The motor, brake and encoder cables from the cabinet enter a welding robot through a box at the rear of its base; the welding current hose and the gas and control hose run outside it to the wire feeder. This panel closes the box and carries the sockets.

Datum: centre of the box mouth; u to the robot's left, v down.

- Box face at least 305 x 155 mm, mouth 264 x 112. M5 threads at u ±140 and ±47, v ±63.
- Power socket at (-20, 27): cut-out 112 x 35, M4 screws on 130 x 32.
- Signal socket at (3, -27): cut-out 65 x 35, M4 screws on 83 x 32.
- Battery board 44 x 100 at (93, 0), on its own cover, held by M4 screws on 63 x 90. It must come out with the panel in place.
- M6 earth screw at (-90, -30).
- M12 x 1.5 grease port at (-113, 30).
- Hand forces when plugging; IP54.
- 400 a year.

The sockets and the battery mount from outside, so the panel must hold threads itself. I use 4 mm S235, laser cut: an M4 screw then has a full diameter of thread, and no one has to hold nuts inside the box. Steel also gives the earth screw a sound contact, but only on bare metal: its toothed washer can't be trusted to bite through powder coat, so a spot 16 mm across round the earth hole is masked on the inner face.

The outline is 300 x 142 mm with 8 mm corners, which overlaps the mouth by 15 mm or more all round for the gasket. Eight M5 screws hold it. The four inner ones keep the long edges down between the corners.

The two socket cut-outs leave a 19 mm bridge between them. Beside them, a 50 x 106 window lets the battery board pass with 3 mm round it, so the cell can be changed without disturbing the sockets. The edges are tumbled before powder coating, and all threads are plugged for it.

CAD program (CadQuery, mm):

```python
"""Connector plate."""

import cadquery as cq


def corners(across, along):
    return [(u * across / 2, v * along / 2) for u, v in ((1, 1), (-1, 1), (-1, -1), (1, -1))]


BOX_TAPS = corners(280, 126) + corners(94, 126)
BOX_CLEAR = 5.5  # M5


class Socket:
    """A heavy-duty bulkhead housing: its place, its length, and that of its cut-out and between its screws."""

    def __init__(self, at, length, cut, pitch):
        self.at = at
        self.length = length
        self.cut = cut
        self.pitch = pitch

    @property
    def points(self):
        return corners(self.pitch, 32)


PANEL, PANEL_T = (300, 142), 4
POWER_SOCKET, SIGNAL_SOCKET = Socket((-20, 27), 140, 112, 130), Socket((3, -27), 93, 65, 83)  # sizes 24B and 10B, so that neither takes the other's plug
SOCKET_CUT = 35
SOCKET_TAPS = [(s.at[0] + u, s.at[1] + v) for s in (POWER_SOCKET, SIGNAL_SOCKET) for u, v in s.points]
EARTH_TAP = (-90, -30)
DRAIN_TAP = (-113, 30)
BATTERY_U = 93
BATTERY_WINDOW = (50, 106)
BATTERY_TAPS = [(BATTERY_U + u, v) for u, v in corners(63, 90)]


def rounded_plate(at, length, width, radius):
    """A plate as thick as the panel, with rounded corners."""
    return (
        cq.Workplane("XY", origin=(*at, 0))
        .rect(length, width)
        .extrude(PANEL_T)
        .edges("|Z")
        .fillet(radius)
    )


panel = rounded_plate((0, 0), *PANEL, 8)
for socket in (POWER_SOCKET, SIGNAL_SOCKET):
    panel = panel.cut(rounded_plate(socket.at, socket.cut, SOCKET_CUT, 2))
panel = panel.cut(rounded_plate((BATTERY_U, 0), *BATTERY_WINDOW, 3))

panel = (
    panel.faces(">Z")
    .workplane(origin=(0, 0, PANEL_T))
    .pushPoints(BOX_TAPS)
    .hole(BOX_CLEAR)
    .pushPoints(SOCKET_TAPS + BATTERY_TAPS)
    .hole(4)
    .pushPoints([EARTH_TAP])
    .hole(6)
    .pushPoints([DRAIN_TAP])
    .hole(12)
)

result = panel
```
